Two of these stand side by side and carry a small excavator arm that children build with a screwdriver, without glue. Zero is the middle of the plate's foot, on the base's top face.

- Base: 2.5 mm plywood, with slots of 8.25 x 2.6 mm centred at x = ±5.5.
- Shafts, 2 mm steel: the boom's at x = 0, 93.5 mm up; the lifting cylinder's at x = 6.5, 39.5 mm up. Both turn slowly.
- Between the two plates: 17 mm, where the cylinders' cradles swing. Outside them, the boom's strips run 22.4 mm apart.

In a hard shove the cylinder presses each plate with 4.6 N at the lower shaft, down and backward, while the boom pulls as much forward at the upper one. When the pump is pulled, suction draws the lower shaft forward and up, with at most 3.7 N a plate. The kit's screw is 2.3 x 6 mm with a 5 mm collar. Yearly need: 40,000.

The gap leaves 2.7 mm for each plate, so I use the base's 2.5 mm plywood, laser cut. That gives the boom 0.2 mm of play a side.

The foot is 22.5 mm wide to hold two 8 mm tabs. Above, the plate tapers to 13.5 mm at 100 mm height, where the load is only that of the shaft. The worst bending is at the lower hole: 4.6 N x 54 mm = 250 N mm, about 2 MPa on the 19 mm width there, less the hole. In front of that hole stands only 1.8 mm of wood, but the shove presses the other way. The pull does press on it: 3.7 N on two shear planes of 1.8 x 2.5 mm² is 0.4 MPa, which the plywood bears easily.

The shafts run in bare 2.3 mm holes; 4.6 N on 2 x 2.5 mm² is 0.9 MPa, so bushes aren't needed.

Each tab is slit 1.8 mm wide, to 4.2 mm above the shoulder. A screw from below reaches 3.5 mm past the shoulder and cuts its own thread. The tabs are 2.2 mm long, short of the base's underside, so the collar pulls the shoulder down.

The part in CadQuery (millimetres):

```python
"""Mast plate, drawn flat: y is the height above the base's top face, and z = 0 the middle of the plywood."""

import cadquery as cq

PLY = 2.5  # basswood model plywood; set to each batch's measured thickness, and the tabs' length follows
TAB_LEAD = 0.4
SCREW_TAB = 8
TAB_H = PLY - 0.3  # a tab ends short of the outer face, so that the screw's collar draws the joint shut
SLIT_W, SLIT_DEPTH = 1.8, 4.2  # the screw's pilot; its depth counts from the tab's shoulder
PIVOT_D = 2.3
MAST_H = 100
MAST_FOOT = 22.5
MAST_TOP = 13.5
MAST_R = 5
MAST_TAB_PITCH = 11
BOOM_PIVOT_H = 93.5
CRADLE_PIVOT_X, CRADLE_PIVOT_H = 6.5, 39.5
MAST_TABS = (-MAST_TAB_PITCH / 2, MAST_TAB_PITCH / 2)


def tabs(width, gap):
    """Two tabs with a lead-in, back to back and `gap` apart along y. At gap 0 the upper one vanishes in the plate."""
    return cq.Workplane("XY").box(width, gap + 2 * TAB_H, PLY).edges("|Z").chamfer(TAB_LEAD)


tab = tabs(SCREW_TAB, 0)
plate = (
    cq.Workplane("XY", origin=(0, 0, -PLY / 2))
    .polyline([(-MAST_FOOT / 2, 0), (MAST_FOOT / 2, 0), (MAST_TOP / 2, MAST_H), (-MAST_TOP / 2, MAST_H)])
    .close()
    .extrude(PLY)
    .edges("|Z and >Y")
    .fillet(MAST_R)
)
for x in MAST_TABS:
    slit = cq.Workplane("XY").box(SLIT_W, 2 * SLIT_DEPTH, PLY)
    plate = plate.union(tab.translate((x, 0, 0))).cut(slit.translate((x, 0, 0)))

pivots = (
    cq.Workplane("XY", origin=(0, 0, -PLY / 2))
    .pushPoints([(0, BOOM_PIVOT_H), (CRADLE_PIVOT_X, CRADLE_PIVOT_H)])
    .circle(PIVOT_D / 2)
    .extrude(PLY)
)

result = plate.cut(pivots)
```
